The fixed foot of a spraying turret: it carries the pan bearings and everything above them. Datum: the mounting plate's top face and the upright pan axis; angles run anticlockwise from the tail, seen from above.

- Below: four M8 screws on a 130 mm circle at 0, 90, 180 and 270°, coming up through the plate, with nuts on your part. The plate has an 84 mm cable hole.
- Above: at 76 mm sits a round base with a 35 mm spigot, 3.9 mm long. Three M6 screws with nuts hold it, on a 124 mm circle at 90, 191.7 and 348.3°.
- Inside: two 6003 bearings (17 x 35 x 10), 18 mm apart, the upper one just under the spigot. A ring encoder, 50 mm across and 6 thick, has its back 12 mm below the lower bearing, on two M3 screws on a 42 mm circle. Its 28 mm rotor passes through.
- A 10 mm cable way at 33 mm toward the tail and 10 mm to the left.

Worst load: 100 N sideways, 620 mm up. Washdown. 50 a year.

Both bearings and the base's spigot must share one axis, so they share one 35 mm bore, cut in a single chucking. That makes it a turned part. At 50 a year it comes from 6061 billet without a casting tool, and is powder-coated with the seats masked.

The push gives 100 N x 0.567 m = 57 N m at the bearings' middle. Over centres 28 mm apart that is 2.0 kN each, which a 6003 carries at rest.

The bore ends on a shoulder under the lower bearing. A 30 mm opening goes on down past the encoder's rotor to a ceiling 22 mm above the plate. There an 84 mm hollow, as wide as the plate's hole, holds the encoder and leaves room for cables.

Outside, a 104 mm column joins a 150 mm foot, 10 thick, and a 146 mm head, 14 thick. The column is slim enough for the M8 nuts above the foot and the M6 nuts below the head.

The part in CadQuery (millimetres):

```python
"""Pedestal. z counts from the ground: the mounting plate's top face lies at z = 655. x points to the tail, y to the right."""

import math
import cadquery as cq

BAR = 20
POST_TOP = 605
DECK_Z = POST_TOP + BAR
DECK_T = 2
TURRET_PLATE_T = 8
UPPER_Z = DECK_Z + DECK_T
PLATE_Z = UPPER_Z + BAR
PAN_STOP = 70
FOOT_Z, FOOT_D, FOOT_T, FOOT_PCD, COLUMN_D = PLATE_Z + TURRET_PLATE_T, 150, 10, 130, 104
FLARE_Z = 717
PEDESTAL_TOP = 731
TURRET_BEARING = (17, 35, 10)
SPACER_L = 18
BASE_SPIGOT, BASE_PCD, PAN_LEAD_AT = 4, 124, (33, -10)  # the base is centred in the bearings' bore
PAN_SEATS = [PEDESTAL_TOP - BASE_SPIGOT - TURRET_BEARING[2] - k * (TURRET_BEARING[2] + SPACER_L) for k in (1, 0)]
READER = (29, 50, 6)
READER_PCD = 42
PAN_PIN = (8, 50)
COARSE = {3: 0.5, 4: 0.7, 5: 0.8, 6: 1, 8: 1.25, 10: 1.5, 12: 1.75}
CLEAR = {3: 3.4, 4: 4.5, 5: 5.5, 6: 6.6, 8: 9, 10: 11}


def tap(d, depth):
    """Blind threads, drilled three pitches deeper."""
    pitch = COARSE[d]
    core, deep = d - pitch, depth + 3 * pitch
    return (
        cq.Workplane("XZ")
        .polyline([(0, 0), (d / 2, 0), (d / 2, depth), (core / 2, depth), (core / 2, deep), (0, deep + 0.3 * core)])
        .close()
        .revolve(360, (0, 0), (0, 1))
    )


def circle(pcd, count, start=45):
    return [(pcd / 2 * math.cos(a), pcd / 2 * math.sin(a)) for a in (math.radians(start + 360 * k / count) for k in range(count))]


STOP_ANGLE = PAN_STOP + 2 * math.degrees(math.asin((PAN_PIN[0] + 10) / 2 / BASE_PCD))
BASE_SCREWS = [circle(BASE_PCD, 1, start=a)[0] for a in (270 - STOP_ANGLE, 270 + STOP_ANGLE, 90)]
READER_SCREWS = circle(READER_PCD, 2)
CEILING_Z = PAN_SEATS[0] - SPACER_L + READER[2]

seat, low = TURRET_BEARING[1] / 2, PAN_SEATS[0]
foot_r, column_r, flare_r = FOOT_D / 2, COLUMN_D / 2, FOOT_D / 2 - 2

body = (
    cq.Workplane("XZ")
    .moveTo(42 + 1, FOOT_Z)
    .lineTo(foot_r - 0.5, FOOT_Z)
    .lineTo(foot_r, FOOT_Z + 0.5)
    .lineTo(foot_r, FOOT_Z + FOOT_T - 1.5)
    .lineTo(foot_r - 1.5, FOOT_Z + FOOT_T)
    .lineTo(column_r, FOOT_Z + FOOT_T)
    .lineTo(column_r, FLARE_Z)
    .lineTo(flare_r - 4, FLARE_Z)
    .lineTo(flare_r, FLARE_Z + 4)
    .lineTo(flare_r, PEDESTAL_TOP - 0.5)
    .lineTo(flare_r - 0.5, PEDESTAL_TOP)
    .lineTo(seat + 0.6, PEDESTAL_TOP)
    .lineTo(seat, PEDESTAL_TOP - 0.6)
    .lineTo(seat, low)
    .lineTo(15, low)
    .lineTo(15, CEILING_Z)
    .lineTo(42 - 2, CEILING_Z)
    .tangentArcPoint((42, CEILING_Z - 2), relative=False)
    .lineTo(42, FOOT_Z + 1)
    .close()
    .revolve(360, (0, 0), (0, 1))
)

foot_holes = (
    cq.Workplane("XY", origin=(0, 0, FOOT_Z))
    .pushPoints(circle(FOOT_PCD, 4, start=0))
    .circle(CLEAR[8] / 2)
    .extrude(FOOT_T)
)
base_holes = (
    cq.Workplane("XY", origin=(0, 0, FLARE_Z))
    .pushPoints(BASE_SCREWS)
    .circle(CLEAR[6] / 2)
    .extrude(PEDESTAL_TOP - FLARE_Z)
)
lead_hole = (
    cq.Workplane("XY", origin=(0, 0, CEILING_Z - 1))
    .center(*PAN_LEAD_AT)
    .circle(10 / 2)
    .extrude(PEDESTAL_TOP - CEILING_Z + 1)
)
body = body.cut(foot_holes).cut(base_holes).cut(lead_hole)

reader_thread = tap(3, 7)
for x, y in READER_SCREWS:
    body = body.cut(reader_thread.translate((x, y, CEILING_Z)))

result = body
```
